- Holds two folding drone arms, open or stowed, by clicking into their roots. An arm should let go at 50 to 120 N mm.
- Datum: a screw post at the origin, z 0 on the surface that this part rests on, in mm.
- Screw post Ø3, top at z 2.2, for a 1.4 x 4 screw. Two pegs Ø2.6 at (0, ±18.9), up to z 3.4.
- Arm roots: ABS, Ø10.8, turning about (1.7, ±27). At rest each shows a notch 0.55 deep with a 45° flank, from z −0.1 to 3.6. It faces 39° off the line to the other root, toward +x. The rear arms stow 8° past the click; there the nib stands on the notch's floor, clear of the flank.
- The roots are lowered along z after this part is in place.
- Friction may reach 0.25; nothing is greased.
- Two per drone: 200,000 a year.

One piece can serve both arms if it is a bar across the body with a finger at each end. I mould it in acetal, which springs well and slides on ABS without grease.

Each finger has an eye round its peg and rocks there. The peg lies almost on the tangent through the nib, so friction from the turning root runs along the finger and can't wedge it. When a nib is pushed out, the finger turns and bends the bar, which is 1.6 mm thick and 3.4 mm high. The long bar shares out the bending, and the inner corners have 1 mm radii.

The nibs are round, with a radius of 0.5 mm, and are moulded 0.3 mm too far into their notches, so an arm that rests against a flank has no rattle. A stowed rear arm does have play: its nib lies on the notch's floor, 8° from the flank, and only friction, about 5 N mm at most, keeps the arm from swinging back that far. To hold it firmly, the rear roots need their stowed notches 8° further round. The one lower arm that now serves all four corners can't have that, since its open and stowed notches change places between left and right: each rear corner needs a lower arm of its own. The nibs' tops are cut at 45°, and the roots push them aside on the way down. I estimate 70 N mm to leave the open notch and 100 the stowed one. Both are to be tested, and so is creep under the preload.

CAD program (FreeCAD, mm):

```python
"""Detent spring. One spring serves both arms of an end: two fingers that rock on pegs, and a bar between them that bends. The nibs are drawn free, NIB_PRELOAD into their notches."""

import math
import FreeCAD as App
import Part
from FreeCAD import Vector

SMALL_SCREW = 1.4
PIVOT_X, PIVOT_Y = 50, 27
SWEEP = 12
TUCK = {-1: 0, 1: 8}  # a stowed arm points this far inward
FOLD = {sx: 90 + SWEEP + tuck for sx, tuck in TUCK.items()}
ROOT_R = 5.4
CLICK = FOLD[-1]  # between the two notches; a rear arm goes on along its notch's floor
NIB_R, NIB_SEAT, NIB_PRELOAD, NIB_ANGLE = 0.5, 0.5, 0.3, CLICK / 2 - SWEEP  # its tip lies NIB_SEAT inside the root; the angle is from inboard
SPRING_T = 1.6
SPRING_H = 3.4
FINGER_TIP = 1.1
SPRING_X = 48.3
SPRING_Y = 18.9
PEG_D, POST_D, EYE_WALL, SPRING_CAP = 2.6, 3, 0.85, 1.2


def polar(r, degrees):
    return r * math.cos(math.radians(degrees)), r * math.sin(math.radians(degrees))


out, eye = Vector(*polar(1, NIB_ANGLE - 90), 0), PEG_D / 2 + EYE_WALL
on, rock = Vector(-out.y, out.x, 0), Vector(0, SPRING_Y, 0)
nib = Vector(PIVOT_X - SPRING_X, PIVOT_Y, 0) + out * (ROOT_R - NIB_SEAT - NIB_PRELOAD + NIB_R)
face = nib + out * 0.35
outline = Part.makePolygon([
    nib - on * NIB_R,
    face - on * NIB_R,
    face - on * 1.5,
    rock,
    rock + out * (eye - 0.1),
    face + out * FINGER_TIP + on * NIB_R,
    nib + on * NIB_R,
])
tip = Part.Arc(nib + on * NIB_R, nib - out * NIB_R, nib - on * NIB_R).toShape()
finger = Part.Face(Part.Wire(outline.Edges + [tip])).extrude(Vector(0, 0, SPRING_H))

bar = Part.makeBox(SPRING_T, 2 * SPRING_Y, SPRING_H, Vector(-eye, -SPRING_Y, 0))
spring = bar.multiFuse([
    Part.makeCylinder(POST_D / 2 + EYE_WALL, SPRING_H),
    Part.makeCylinder(eye, SPRING_H, rock),
    Part.makeCylinder(eye, SPRING_H, -rock),
    finger,
    finger.mirror(Vector(0, 0, 0), Vector(0, 1, 0)),
]).removeSplitter()

corners = [Vector(SPRING_T - eye, eye, 0), Vector(SPRING_T - eye, SPRING_Y - eye, 0), rock + on * eye]
edges = []
for s in (-1, 1):
    for corner in corners:
        middle = Vector(corner.x, s * corner.y, SPRING_H / 2)
        edges.append(min(spring.Edges, key=lambda e: e.CenterOfMass.distanceToPoint(middle)))
spring = spring.makeFillet(1, edges)

lead_r, lead_h = ROOT_R + 0.15, 1.1
for s in (-1, 1):  # the arm's root slides down over each nib's lead-in
    spring = spring.cut(Part.makeCone(lead_r - lead_h, lead_r, lead_h, Vector(PIVOT_X - SPRING_X, s * PIVOT_Y, SPRING_H - lead_h)))
    spring = spring.cut(Part.makeCylinder((PEG_D + 0.06) / 2, SPRING_H, Vector(0, s * SPRING_Y, 0)))
spring = spring.cut(Part.makeCylinder((POST_D + 0.06) / 2, SPRING_H - SPRING_CAP))
spring = spring.cut(Part.makeCylinder((SMALL_SCREW + 0.1) / 2, SPRING_H))

result = spring
Part.show(result)
```
